Six motor wires of 3 mm and one lead of 1.4 mm leave a drone's arm through the open end of its tube, and an upright M4 bolt crosses the tube in their way; this part keeps the wires off the bolt and off the tube's cut edge while everything vibrates. The tube's bore is 22 mm, the bolt crosses its axis 34 mm inside the end, the bore stays straight for 60 mm, and just outside the end two flat plates lie 17.5 mm above and below the axis. The part goes in before the bolt, has to keep its angle until the bolt follows, and is needed 800 times a year.

A liner alone would protect the wires from the tube's edge but not from the bolt, so I put a hollow pillar across it. The liner is 21.5 mm outside with a 1.2 mm wall. The pillar is 6.8 mm across with a 4.4 mm hole for the bolt. That leaves 6.1 mm on each side, enough for three 3 mm wires stacked one above the other, with the thin lead beside them.

The pillar must face the bolt when it comes. A flange 24 x 34.6 mm stands outside the tube between the two plates, with 0.2 mm of play at each, so the guide can turn by only about a degree. It also stops the liner from sliding in. The liner ends 7 mm past the bolt, where the wires are free again.

A pillar inside a thin tube has no simple mould. Sintered PA12 makes it in one piece without supports, and it is smooth and tough enough for the wires. A square edge at the bore's mouths would still chafe them as they vibrate, so both mouths are rounded: by 1 mm at the flange, which is 1.5 mm thick, and by 0.5 mm at the inner end, where there is only the 1.2 mm wall.

The model, in FreeCAD:

```python
"""Wire guide."""

import FreeCAD as App
import Part
from FreeCAD import Vector

TUBE_D = 25
TUBE_WALL = 1.5
ROOT_RUN = 84
CROSS_BOLT_X = -50
GAP = 35
PANEL_PLAY = 0.4


def rod(start, end, d):
    start, end = Vector(*start), Vector(*end)
    return Part.makeCylinder(d / 2, (end - start).Length, start, end - start)


def make_wire_guide():
    """A liner in the tube's root, whose pillar keeps the wires off the cross bolt. Its flange stands between the plates, so it can't turn.
    The origin is on the tube's axis, 84 inside its open end; x runs on into the tube, and z is up"""
    outside = TUBE_D - 2 * TUBE_WALL - 0.5
    bore = outside - 2.4
    guide = rod((-ROOT_RUN, 0, 0), (CROSS_BOLT_X + 7, 0, 0), outside)
    width, height = TUBE_D - 1, GAP - PANEL_PLAY
    flange = Part.makeBox(1.5, width, height, Vector(-ROOT_RUN - 1.5, -width / 2, -height / 2))
    flange = flange.makeFillet(2, [e for e in flange.Edges if e.BoundBox.XLength > 1])
    guide = guide.fuse(flange)
    guide = guide.cut(rod((-ROOT_RUN - 1.5, 0, 0), (CROSS_BOLT_X + 7, 0, 0), bore)).removeSplitter()
    for x, r in ((-ROOT_RUN - 1.5, 1), (CROSS_BOLT_X + 7, 0.5)):  # round mouths, at the flange and inside, spare the wires
        mouth = [
            e for e in guide.Edges
            if isinstance(e.Curve, Part.Circle)
            and abs(e.Curve.Radius - bore / 2) < 1e-4
            and abs(e.CenterOfMass.x - x) < 1e-4
        ]
        guide = guide.makeFillet(r, mouth)
    pillar = outside - 1.6
    guide = guide.fuse(Part.makeCylinder(3.4, pillar, Vector(CROSS_BOLT_X, 0, -pillar / 2))).removeSplitter()
    guide = guide.cut(Part.makeCylinder(2.2, TUBE_D, Vector(CROSS_BOLT_X, 0, -TUBE_D / 2)))
    return guide.removeSplitter()


result = make_wire_guide()
Part.show(result)
```
